A wire feed unit has to stand upright on a moving slide of a welding lathe. Datum: the slide's top face z = 0, feed motor's axis x = 0, in mm.

1. The slide is 12.7 thick, with M4 clearance holes at x ±33 in line under the plate.
2. The feed unit's motor is 40 in diameter and passes through at z 37.3. Its front plate, 84 x 46, leans 7 degrees, rising towards +x. It has M4 screws 34 to each side of the axis and 14 below it, measured along the lean.
3. A box cover goes over the rolls. Its M4 screws are at (-49, 7.3), (50, 7.3), (50, 77.3) and (-56, 64.3).
4. The rolls can push wire with up to 685 N, 43 above the slide and 16 in front of the plate.
5. 12 a year.

The wire's push mainly tries to tip the plate along its own plane, where a plate is stiffest. So a single upright of 9.5 mm 6061 will do, with no bracket. It stands on its edge, held by two M4 screws from below, 66 mm apart. The worst push loads one of them with about 685 x 43 / 66 = 450 N.

The wire runs 21 mm in front of the screws' line, so the push also twists the foot. That puts 685 x 21 / 66 = 218 N across the plate on each screw, besides 685 / 2 = 343 N along it, together about 406 N. An M4 screw of class 8.8, tightened to 3 N m, clamps with about 4 kN. At a friction of 0.15 the more loaded one still holds (4000 - 450) x 0.15 = 530 N, so the foot doesn't slip.

M4 threads in the 9.5 mm edge leave 2.8 mm of metal on each side. A 41 mm hole lets the motor through with 0.5 mm all round.

The top edge slopes at 7 degrees with the feed unit, so the outline follows the unit and the cover's screws. The plate is milled in one set-up with the face threads cut right through, and the foot's holes are drilled in a jig.

CAD program (build123d, mm):

```python
"""Feeder plate, drawn in the machine's coordinates: the brief's datum lies at x = -329, z = 151.7. The rolls are on the -Y side."""

import math
from typing import NamedTuple
from build123d import *

Y = Vector(0, 1, 0)
Z = Vector(0, 0, 1)
LOW = (Align.CENTER, Align.CENTER, Align.MIN)
CUT = Mode.SUBTRACT
G18, G14 = 9.73, 13.16  # ISO 228 pipe threads G1/8 and G1/4
PITCH = {3: 0.5, 4: 0.7, 5: 0.8, 6: 1, 8: 1.25, 10: 1.5, 12: 1.75, 16: 2, 24: 1.5, G18: 0.907, G14: 1.337}
CAP = "ISO4762"
T12 = 12.7
T38 = 9.53


class Guide(NamedTuple):
    """A profile rail and its ball carriage."""
    width: float
    height: float
    waist: float
    pitch: float
    screw: int
    seat: float  # of the rail's screws, above its underside
    top: float  # of the carriage, above the rail's underside
    block: tuple  # length over the wipers, length of the steel, width
    holes: tuple  # pitch along, pitch across, thread depth


GUIDE = Guide(15, 15, 11, 60, 4, 9.7, 28, (61.4, 39.4, 34), (26, 26, 5))


class Bolts(NamedTuple):
    """One screwed joint: both pieces take their holes from it, and the assembly its screws."""
    name: str
    d: int
    length: float
    grip: float  # from under the head to the tapped piece
    way: Vector  # the way the screws point
    seats: list  # where the heads bear
    sunk: float = 0  # depth of the counterbore
    head: str = CAP
    washer: float = 0  # its thickness

    def moved(self, frame):
        return self._replace(way=toward(frame, self.way), seats=[spot(frame, s) for s in self.seats])


def spot(frame, point):
    return (frame * Pos(Vector(point))).position


def toward(frame, way):
    return spot(frame, way) - frame.position


def aim(at, way):
    return Plane(origin=at, z_dir=way).location


def grid(xs, ys, zs):
    return [Vector(x, y, z) for x in xs for y in ys for z in zs]


def about(middle, half):
    return (middle - half, middle + half)


TROUGH_FLOOR = 111
RAM_Z = (TROUGH_FLOOR + GUIDE.top, TROUGH_FLOOR + GUIDE.top + T12)
FEEDER_OUTLINE = [(-384, RAM_Z[1]), (-272, RAM_Z[1]), (-272, 237), (-393, 222)]
FEEDER_Y = about(0, T38 / 2)
FEEDER_LEAN = 7
FEEDER_AT = Pos(-329, FEEDER_Y[0], 189) * Rot(0, -FEEDER_LEAN, 0)
FEEDER_BOLTS = Bolts("Feeder plate screw", 4, 16, 7, Z, grid((-362, -296), [0], [RAM_Z[1] - 7]), T12 - 7)
FEED_UNIT_BOLTS = Bolts("Feed unit screw", 4, 12, 5, Y, grid(about(0, 34), [-5], [-14]))
FEEDER_COVER_BOLTS = Bolts("Feeder cover screw", 4, 40, 33, Y, [Vector(x, FEEDER_Y[0] - 33, z) for x, z in ((-378, 159), (-279, 229), (-385, 216), (-279, 159))], 7)


def rods(d, starts, way, length, mode=Mode.ADD):
    with Locations(*[aim(s, way) for s in starts]):
        Cylinder(d / 2, length, align=LOW, mode=mode)


def holes(d, starts, way, depth):
    rods(d, starts, way, depth, CUT)


def tap_drill(d, pitch=None):
    return round(d - (pitch or PITCH[d]) + 0.01, 1)


def threads(d, starts, way, depth, pitch=None):
    """Blind tapped holes: the thread, and the tap drill two pitches deeper."""
    holes(d, starts, way, depth)
    holes(tap_drill(d, pitch), starts, way, depth + 2 * (pitch or PITCH[d]))


def tap(bolts, through=0):
    """The tapped holes of a joint: blind, or through a plate of that thickness."""
    starts = [Vector(s) + bolts.way * bolts.grip for s in bolts.seats]
    if through:
        holes(bolts.d, starts, bolts.way, through)
    else:
        threads(bolts.d, starts, bolts.way, math.ceil(bolts.length - bolts.grip + 1.6 * PITCH[bolts.d]))


def across(y):
    """The plane square to Y that a sketch in (x, z) is drawn on; it extrudes toward -Y."""
    return Plane.XZ.offset(-y)


def shape(plane, corners):
    """A polygon; a third number rounds that corner."""
    with BuildSketch(plane) as sketch:
        with BuildLine():
            Polyline(*[c[:2] for c in corners], close=True)
        make_face()
        for u, v, r in (c for c in corners if len(c) > 2):
            fillet(sketch.vertices().sort_by_distance((u, v, 0))[0], r)
    return sketch.sketch


with BuildPart() as part:
    extrude(shape(across(FEEDER_Y[1]), FEEDER_OUTLINE), T38)
    holes(41, [FEEDER_AT.position], Y, T38)
    tap(FEEDER_BOLTS)
    tap(FEED_UNIT_BOLTS.moved(FEEDER_AT), T38)
    tap(FEEDER_COVER_BOLTS, T38)

result = part.part
```
